The radar antenna on our crawler is pressed to the pipe wall by two sprung rods and rocks on a cross pin. I need the head that joins rods and pin.

Datum: z = 0 is the head's lower stop plane, which lands on a flat plate when the rods are pushed right in. The rods are 10 mm in diameter, stand at x = ±14, end at z = 8 and have M5 threads in their ends. The rocker pin, an 8 mm grooved pin, 50 long, that grips by its middle third, runs along y at x = 0, z = 10. The rocker's cheeks start 15.1 either side of the middle. Its flat underside is at z = 24 when level, and must be stopped at 10° each way. Two centring springs, 10 mm across and 21 long as fitted, push on that underside at x = ±27.

If the lift stalls against the wall, the pin bears 730 N. Wet and gritty; 40 a year.

One block can do all of this, including the end stops. I mill it from 6061-T6 flat bar, 70 x 28 x 18.

The length and height come from the 10° limit. The top corners are 35 out and 8 above the pin, and 35 sin 10° + 8 cos 10° = 14, which is the rocker's height over the pin. So the rocker lands on the corners at 10° and needs no extra stops.

The rods enter 8 deep from below, and countersunk M5 screws pull them in from above, leaving the top flat. The springs stand in 11 mm pockets, 15 deep, which gives them their 21 mm. Those pockets leave 2.5 mm to the ends.

The 28 width leaves 1.1 to each cheek for a bush flange. It takes in the pin's whole grip, some 16 long: 730 / (8 x 16) is about 5.7 MPa, which is little for 6061-T6.

The part in build123d (millimetres):

```python
"""Float head."""

from functools import cache
from build123d import *

CLEARANCE = {1.6: 1.8, 2: 2.4, 2.5: 2.9, 3: 3.4, 4: 4.5, 5: 5.5, 6: 6.6, 10: 10.5}  # ISO 273
SUNK_HEAD = 2.24  # ISO 10642: head across, in thread diameters
PIVOT_H = 14
JOURNAL = 8
FLOAT_RODS = (-14, 14)
FLOAT_ROD_D = 10
FLOAT_SOCKET = 8
HEAD_L = 70
HEAD_W = 28
HEAD_H = 18
ROCK_H = 10
ROCK_SPRINGS = (-27, 27)
ROCK_POCKET = 15
ROCK_SPRING = {"wire": 1.2, "outer": 10, "active_coils": 6, "free_length": 26.5, "fitted_length": ROCK_H + PIVOT_H - HEAD_H + ROCK_POCKET}
Y = Vector(0, 1, 0)
Z = Vector(0, 0, 1)
DOWN, UP = (Align.CENTER, Align.CENTER, Align.MAX), (Align.CENTER, Align.CENTER, Align.MIN)


def frame(origin, z=Z, x=None, y=None):
    """A place with its z, and its x or y, along the given ways."""
    return Plane(origin, x_dir=x if y is None else Vector(y).cross(Vector(z)), z_dir=z).location


def spots(way, points):
    """Places on a face that looks along way."""
    return [frame(p, way) for p in points]


def flat(points, z, way=Z):
    return spots(way, [(x, y, z) for x, y in points])


def bore(d, depth, lead=0):
    Cylinder(d / 2, depth, align=DOWN, mode=Mode.SUBTRACT)
    if lead:
        Cone(d / 2, d / 2 + lead, lead, align=DOWN, mode=Mode.SUBTRACT)


def countersunk(m, depth):
    bore(CLEARANCE[m], depth, (SUNK_HEAD * m - CLEARANCE[m]) / 2)


@cache
def make_float_head():
    """The corners of its top are the rocker's stops."""
    with BuildPart() as part:
        Box(HEAD_L, HEAD_W, HEAD_H, align=UP)
        with Locations(*flat([(x, 0) for x in FLOAT_RODS], 0, -Z)):
            bore(FLOAT_ROD_D, FLOAT_SOCKET, 0.3)
        with Locations(*flat([(x, 0) for x in FLOAT_RODS], HEAD_H)):
            countersunk(5, HEAD_H)
        with Locations(*flat([(x, 0) for x in ROCK_SPRINGS], HEAD_H)):
            bore(ROCK_SPRING["outer"] + 1, ROCK_POCKET)
        with Locations(frame((0, HEAD_W / 2, ROCK_H), Y)):
            bore(JOURNAL, HEAD_W, 0.3)
    return part.part


result = make_float_head()
```
